This is the bottom plate of a drone's hub. Datum is the hub's centre, seen from above, with anticlockwise offsets positive. Eight arms point out at 22.5° and every 45° on.

Each arm carries a hinge block 34 mm wide, ending at radius 264. Its M3 screws are at radius 200.5, ±9 off the arm's line, and at 253, −5 and +9. A spar takes M3 at 97 and 189 on the line. Hub walls take M3 at 145.5, midway between arms. Posts take M3 at (±24, ±24) and (±52, ±52).

Four ties, 8.1 mm across corners, pass at (±62, ±67) and move 2.5 mm any way. A plate floats 3.5 mm below, so nothing may protrude there.

Each block's floor is open from radius 208 to 248, −12.5 to −2.5; rain must drain there. The arm at 337.5° instead needs a 6 mm grommet hole at 223, −7.5. Rotor lift pulls each arm outward with up to 490 N. 200 a year, no carbon laminate.

The deck has to be light and carry eight outward pulls. I rout it from 2.5 mm phenolic laminate: half the weight of aluminium, insulating under the electronics, and free of tooling at 200 a year.

The outline is an octagon 306 mm across flats with arms 34 mm wide, the same as the blocks. They end at radius 266, and 12 mm radii ease them into the body. The weakest section in pull is the 24 mm left on each arm's line between the lightening slots: 490 / (24 × 2.5) = 8 MPa.

All 64 screw holes are countersunk from below, which keeps the underside flush. The sink is 1.7 mm deep and leaves 0.8 mm of straight hole.

The ties get 14 mm holes, nearly 3 mm clear all round. Eight slots of 76 × 20 mm lighten the plate between the arms; they stop 7 mm short of the wall screws' heads. Seven slots of 36 × 10 mm overlap the blocks' openings by 1.5 mm, so that rain can seep out, and the eighth arm has its grommet hole.

The part in CadQuery (millimetres):

```python
"""Lower deck. Drawn with its countersunk underside up."""

import math
import cadquery as cq

ARMS = 8
AZIMUTHS = [22.5 + 45 * k for k in range(ARMS)]  # the nose lies between two booms
HINGE_R = 259
GPS_ARM = 7
M3_CLEAR = 3.4
M3_SINK = 6.72
DECK_T = 2.5
APOTHEM, ARM_W, ARM_END = 153, 34, 266
LOWER_WINDOW = (125, 76, 20)  # distance from the centre, length, width
BLOCK_DRAIN = (227, 1, 36, 10)  # a slot in the lower deck drains each hinge block, but for the one with the grommet: radius, y, length, width
POSTS = [(x, y) for x in (-52, 52) for y in (-52, 52)]
SPAR_SCREWS = [(97, 0), (189, 0)]
BOARD_POSTS = [(x, y) for x in (-24, 24) for y in (-24, 24)]
WALL_INSET = 0.5
WALL_LUG = (7, 12, 4)  # depth of its screw behind the face, width, thickness
LEAD_WAY = (-7.5, 0, 11, 15)  # y, z, width, height
ROOT_SCREWS, TIP_SCREWS = [(-58.5, -9), (-58.5, 9)], [(-6, -5), (-6, 9)]
TIES = [(x, y) for x in (-62, 62) for y in (-67, 67)]
TIE_HOLE = 14
GPS_EXIT = (-36, LEAD_WAY[0])
CAMERA_WAY = 6


def turned(point, angle):
    c, s = math.cos(math.radians(angle)), math.sin(math.radians(angle))
    return (point[0] * c - point[1] * s, point[0] * s + point[1] * c)


def in_arms(points, x=0):
    return [turned((x + p[0], p[1]), a) for a in AZIMUTHS for p in points]


def flipped(points):
    return [(x, -y) for x, y in points]


BAYS = [a + 22.5 for a in AZIMUTHS]
WALL_R = APOTHEM - WALL_INSET
BAY_SCREWS = [turned((WALL_R - WALL_LUG[0], 0), a) for a in BAYS]
DECK_SCREWS = in_arms(ROOT_SCREWS + TIP_SCREWS, HINGE_R) + in_arms(SPAR_SCREWS) + BAY_SCREWS


def arm_root(apothem, half):
    """Where the side of an arm meets the flat of a bay."""
    return (apothem - half * math.sin(math.pi / ARMS)) / math.cos(math.pi / ARMS)


def star():
    root, half = arm_root(APOTHEM, ARM_W / 2), ARM_W / 2
    return in_arms([(root, -half), (ARM_END, -half), (ARM_END, half), (root, half)])


drains = [
    cq.Location((0, 0, 0), (0, 0, 1), -a) * cq.Location((BLOCK_DRAIN[0], -BLOCK_DRAIN[1], 0))
    for a in AZIMUTHS
    if a != AZIMUTHS[GPS_ARM]
]

# the star, with its arm roots and arm ends rounded
deck = cq.Workplane("XY").polyline(star()).close().extrude(DECK_T)
deck = deck.edges("|Z").filter(lambda e: e.Center().Length < 200).fillet(12)
deck = deck.edges("|Z").filter(lambda e: e.Center().Length > 260).fillet(4)

# windows, tie holes, drains and the GPS lead's exit
deck = (
    deck.faces(">Z")
    .workplane(origin=(0, 0, 0))
    .polarArray(LOWER_WINDOW[0], 0, 360, ARMS)
    .slot2D(*LOWER_WINDOW[1:], 90)
    .cutBlind(-DECK_T)
    .pushPoints(TIES)
    .circle(TIE_HOLE / 2)
    .cutBlind(-DECK_T)
    .pushPoints(drains)
    .slot2D(*BLOCK_DRAIN[2:])
    .cutBlind(-DECK_T)
    .pushPoints(flipped(in_arms([GPS_EXIT], HINGE_R)[GPS_ARM:GPS_ARM + 1]))
    .circle(CAMERA_WAY / 2)
    .cutBlind(-DECK_T)
)

# countersunk screw holes
deck = (
    deck.faces(">Z")
    .workplane(origin=(0, 0, 0))
    .pushPoints(flipped(DECK_SCREWS) + BOARD_POSTS + POSTS)
    .cskHole(M3_CLEAR, M3_SINK, 90)
)

result = deck
```
